- Inside a robot's tubular neck, four cable couplers and an air tube need holding, so that the harness behind can't drag on the plugs in front.
- The neck's bore is 80 mm from the front, down to a shoulder, and 76.2 mm beyond it. The part goes in from the front.
- Coupler bodies are straight cylinders where they are held: two of 18 mm and two of 15 mm. They can be pushed in lengthwise.
- The air tube is 10 mm outside and runs on the neck's axis.
- The harness pulls toward the shoulder, with about 50 N at worst.
- A hand must be able to part each coupler from the front.
- Oil mist, 0 to 40 °C.
- One per robot, 300 a year.

One rubber disc can hold everything by its own squeeze, without screws in a place that is hard to reach. It is 81.5 mm across for the 80 mm bore, so it stays put by friction. The harness pulls it against the shoulder, which overlaps the bore by 1.9 mm all round.

The four coupler holes are 0.5 mm smaller than the bodies, at 17.5 and 14.5 mm. The air tube's hole is 10 mm, its own size. I spread the couplers round the tube, about 22 mm from the axis. At least 7 mm of rubber stays between neighbouring holes. Whether fingers can part each coupler there is to be tested. No slits are needed, because the couplers go in lengthwise.

The disc is 8 mm thick, which gives each body a band to sit in. NBR resists the oil. With only round holes and a round rim, it is cut from strip by a simple steel-rule die.

The model, in build123d:

```python
"""Neck grip."""

import math
from dataclasses import dataclass
from build123d import *

DRILL_POINT = 0.3  # length of a 118 degree point, in diameters


def polar(radius, angle, about=(0, 0)):
    return (about[0] + radius * math.cos(math.radians(angle)), about[1] + radius * math.sin(math.radians(angle)))


def point(up, level, spot=(0, 0)):
    """The point at that level along the axis `up`; spot holds the two other coordinates, in the order x, y, z."""
    a, b = spot
    return Vector({"X": (level, a, b), "Y": (a, level, b), "Z": (a, b, level)}[up[-1]])


def way(up):
    return point(up, -1 if up[0] == "-" else 1)


def facing(up, level, spot=(0, 0), turn=0):
    """The place of a part that stands at that point with its z along `up`."""
    return Plane(point(up, level, spot), x_dir=point(up, 0, polar(1, turn)), z_dir=way(up)).location


@dataclass(frozen=True)
class Motor:
    """A catalogue AC servo motor: flange face at z = 0, shaft toward +z, sockets toward +x."""

    name: str
    frame: float
    pilot: float
    pcd: float
    screw: float
    flange: float
    shaft: tuple  # diameter, length, height of its collar, key width, key length, thread in its end
    lengths: tuple  # from the flange to the ends of stator, brake and encoder
    cap: float
    sockets: tuple  # use, distance behind the flange, the plug that fits
    grams: tuple  # stator, rotor, brake, encoder


@dataclass(frozen=True)
class Plug:
    """A catalogue right-angle plug: z = 0 on its socket's foot, the lead leaves toward +x."""

    name: str
    thread: float
    socket: float  # the socket's height
    body: float
    outlet: tuple  # height, diameter, length
    finish: str
    grams: float


GROOVE_WIDTH = 3.2
AIR_TUBE = 10
SMALL = Motor("AC servo motor 60 frame 400 W 1.27 N m up to 6000 rpm, with 24 V brake, thermal protector and 23-bit absolute encoder", 60, 50, 70, 4, 7,
              (14, 25, 7.5, 5, 14, 5), (70, 100, 126), 54, (("power", 58, "Wrist power plug"), ("encoder", 115, "Wrist encoder plug")), (800, 330, 400, 120))
PLUG = {  # no plug fits the socket of another circuit
    "Power plug": Plug("keyed right-angle servo plug M23, 6-pole, 630 V 30 A", 23, 14, 28, (70, 20, 32), "#222224 plastic", 130),
    "Brake plug": Plug("right-angle plug M12 T-coded, 4-pole, 63 V 12 A", 12, 8, 16, (32, 9, 20), "nickel", 35),
    "Encoder plug": Plug("keyed right-angle signal plug M17, 17-pole, screened, 60 V 3.6 A", 17, 10, 19, (26, 11, 22), "nickel", 55),
    "Wrist power plug": Plug("keyed right-angle servo plug M15, 9-pole, screened, 630 V 14 A", 15, 8, 18, (18, 10, 21), "nickel", 36),
    "Wrist encoder plug": Plug("right-angle plug M12 A-coded, 8-pole, screened, 30 V 2 A", 12, 8, 15, (16, 9, 20), "nickel", 30),
}
CABLE_GRIP = (58, 8)
NECK_GRIP = (81.5, CABLE_GRIP[1])
NECK_LEAD_AT = {("bend", "power"): (11, 19), ("bend", "encoder"): (-12, 18), ("tool", "power"): (10, -20), ("tool", "encoder"): (-13, -17)}
COUPLER = {use: PLUG[plug].body for use, _, plug in SMALL.sockets}


def outline(points):
    """A polygon; a third number at a point rounds that corner."""
    with BuildSketch() as sketch:
        Polygon(*[p[:2] for p in points], align=None)
        for x, y, *radius in points:
            if radius and radius[0]:
                fillet(sketch.vertices().sort_by_distance((x, y, 0))[0], radius[0])
    return sketch.sketch


def disc(d, at=(0, 0)):
    with BuildSketch() as sketch, Locations(at):
        Circle(d / 2)
    return sketch.sketch


def spin(points, axis="Z", spot=(0, 0), mode=Mode.ADD):
    """Revolves points (radius, level along the axis) about the axis through spot."""
    origin, out, along = point(axis, 0, spot), point(axis, 0, (1, 0)), point(axis, 1)
    return revolve(Plane(origin, x_dir=out, z_dir=out.cross(along)) * outline(points), Axis(origin, along), mode=mode)


def hole_section(h):
    """Half of one hole: radius, and height above its level."""
    r = h.d / 2
    if h.kind == "pad":
        return [(0, 0), (r, 0), (r, h.depth), (0, h.depth)]
    if h.kind == "groove":
        return [(r + side * GROOVE_WIDTH / 2, z) for side, z in ((-1, 0), (1, 0), (1, -h.depth), (-1, -h.depth))]
    if h.head:
        mouth = [(0, h.head[1]), (h.head[0] / 2, h.head[1]), (h.head[0] / 2, 0), (r, 0)]
    else:
        mouth = [(0, 0), (r + h.lead, 0), (r, -h.lead)] if h.lead else [(0, 0.5), (r, 0.5)]
    if h.through or h.kind in ("bore", "recess"):
        floor = -h.depth - 0.5 * h.through
        return mouth + [(r, floor), (0, floor)]
    pilot = (h.d - {"tap": h.pitch, "ream": 0.2}.get(h.kind, 0)) / 2
    return mouth + [(r, -h.depth), (pilot, -h.depth)] * (pilot < r) + [(pilot, -h.drilled), (0, -h.drilled - 2 * DRILL_POINT * pilot)]


def machine(*features, at=Location()):
    """Cuts these holes, bores and pads from the piece that is being built."""
    for h in features:
        with BuildPart() as tool:
            spin(hole_section(h))
        with Locations(*[at * facing(h.up, h.level, spot) for spot in h.spots]):
            add(tool.part, mode=Mode.SUBTRACT)


def pierced(shape, *groups):
    """A sketch less round holes; each group is a diameter and its spots."""
    with BuildSketch() as sketch:
        add(shape)
        for d, spots in groups:
            with Locations(*spots):
                Circle(d / 2, mode=Mode.SUBTRACT)
    return sketch.sketch


def plate(blank, thickness, *holes):
    with BuildPart() as piece:
        extrude(blank, amount=thickness)
        machine(*holes)
    return piece.part


def neck_grip_holes():
    return [(AIR_TUBE, (0, 0))] + [(COUPLER[use] - 0.5, spot) for (_, use), spot in NECK_LEAD_AT.items()]


result = plate(pierced(disc(NECK_GRIP[0]), *[(d, [spot]) for d, spot in neck_grip_holes()]), NECK_GRIP[1])
```
